- Pivot for a folding propeller blade, clamped between a hub and a strap by an M5 bolt.
- 3,200 a year.
- Datum: the hub's upper face; the stack builds up from it.
- The stack: a 0.5 mm plastic washer, the 10 mm thick blade root with an 8 mm bronze bush, another 0.5 mm washer, then a disc spring.
- The spring is 1.1 mm high when free and presses with 230 N at 0.7 mm.
- The blade must turn by hand through ±90 degrees with about 0.3 N m of friction, however tight the bolt is.
- Flying, the blade pulls sideways with 1.8 kN.
- Wet, with crop chemicals.

If the bolt squeezed the blade directly, its torque would set the friction. The sleeve takes the clamping instead, and its length fixes the spring's height.

Friction acts at two washers, at a mean radius of about 6.5 mm. With a coefficient near 0.1, 230 N gives 2 x 230 x 0.1 x 0.0065 = 0.3 N m. The spring therefore stands at 0.7 mm, and the sleeve is 10 + 1 + 0.7 = 11.7 mm long.

The outside is 7.94 mm, so the bush turns freely. The blade's pull spreads to about 1,800 / (8 x 10) = 23 MPa on the bronze. The bore is 5.1 mm for the bolt.

It is turned from 303 stainless bar, which needs no plating that could wear off in the bush. Chamfers of 0.3 mm outside help it into the washers.

The part in FreeCAD (millimetres):

```python
"""Blade sleeve. The bolt is drawn tight on it; its length sets the disc spring that pinches the blade between its washers with 0.3 N m, four times its weight's moment."""

import FreeCAD as App
import Part
from FreeCAD import Vector

BAR_Z = (8.5, 11.5)
BLADE_ROOT = 10
SHIM = 0.5
BLADE_SPRING = 0.7
SLEEVE_PIN_D = 8
SLEEVE_PLAY = 0.06
HUB_TOP = BAR_Z[1] + BLADE_ROOT + 2 * SHIM + BLADE_SPRING
PIVOT_HOLE = 5.1

length = HUB_TOP - BAR_Z[1]
sleeve = Part.makeCylinder((SLEEVE_PIN_D - SLEEVE_PLAY) / 2, length)
sleeve = sleeve.makeChamfer(0.3, [e for e in sleeve.Edges if isinstance(e.Curve, Part.Circle)])
sleeve = sleeve.cut(Part.makeCylinder(PIVOT_HOLE / 2, length + 2, Vector(0, 0, -1)))

result = sleeve
Part.show(result)
```
